- Drains a PETG drip tray into a pipe that leads spilt disinfectant past a robot's electrics.
- z = 0 is the upper face of the tray's floor, which is 2 mm thick and has a 16 mm hole.
- The down pipe is PVC, 20 mm outside with a 2 mm wall. Its top touches the tray's underside, on the hole's axis, and it hangs from this piece.
- An overflow hose ends on the same axis at z = -1, with a tip 6 mm across. It must discharge into this piece without touching it.
- Load: the pipe's weight, under 1 N. No pressure.
- The joints must not leak.
- 500 a year.

A flanged bush does the job: the flange seals on the tray and the shank holds the pipe. PVC matches the pipe, so the two can be bonded. Pipe cement is made for PVC and can craze the PETG tray, so both joints take a two-part polyurethane adhesive, which holds on both plastics. At 500 a year it is turned from rod, drilled and parted off.

The shank is 15.9 mm across, which leaves a thin gap for adhesive in the 16 mm hole and pipe. An extruded pipe's bore can be a few tenths too small, so the pipe's top end is reamed to 16 mm, at least 12 mm deep, before bonding. It is 14 mm long: 2 mm passes the tray and 12 mm lies in the pipe. That gives about 600 mm² of bond for less than 1 N. A small chamfer at its end helps it in.

The 12 mm bore leaves 3 mm all round the hose's tip. The flange is 25 mm across and covers the hole's edge by 4.5 mm. It is only 1.5 mm thick, because drips in the tray must rise over it before they drain. That shallow film stays behind and has to be wiped up or dry.

CAD program (build123d, mm):

```python
"""Tray outlet. Bonded through the tray's floor into the down pipe; the overflow hose ends in its mouth."""

from build123d import *

pipe_d = 20
pipe_wall = 2
outlet_d, outlet_t, outlet_l, outlet_bore = 25, 1.5, 14, 12


def posts(points, d, z0, z1, mode=Mode.ADD, plane=Plane.XY):
    with Locations(plane), Locations(*[(x, y, (z0 + z1) / 2) for x, y in points]):
        Cylinder(d / 2, abs(z1 - z0), mode=mode)


def holes(points, d, z0, z1, plane=Plane.XY):
    posts(points, d, z0, z1, Mode.SUBTRACT, plane)


def profile(points, plane=Plane.XZ):
    with BuildSketch(plane) as sketch:
        with BuildLine():
            Polyline(*points, close=True)
        make_face()
    return sketch.sketch


def solid_of(outline):
    """The half section between an outline of (radius, z) and the axis."""
    return profile([(0, outline[0][1]), *outline, (0, outline[-1][1])])


O = [(0, 0)]
pipe_bore = pipe_d - 2 * pipe_wall
outlet_r = pipe_bore / 2 - 0.05
outlet_outline = [(outlet_r - 0.5, -outlet_l), (outlet_r, 0.5 - outlet_l), (outlet_r, 0), (outlet_d / 2, 0), (outlet_d / 2, outlet_t)]

with BuildPart() as part:
    revolve(solid_of(outlet_outline))
    holes(O, outlet_bore, -outlet_l, outlet_t)

result = part.part
```
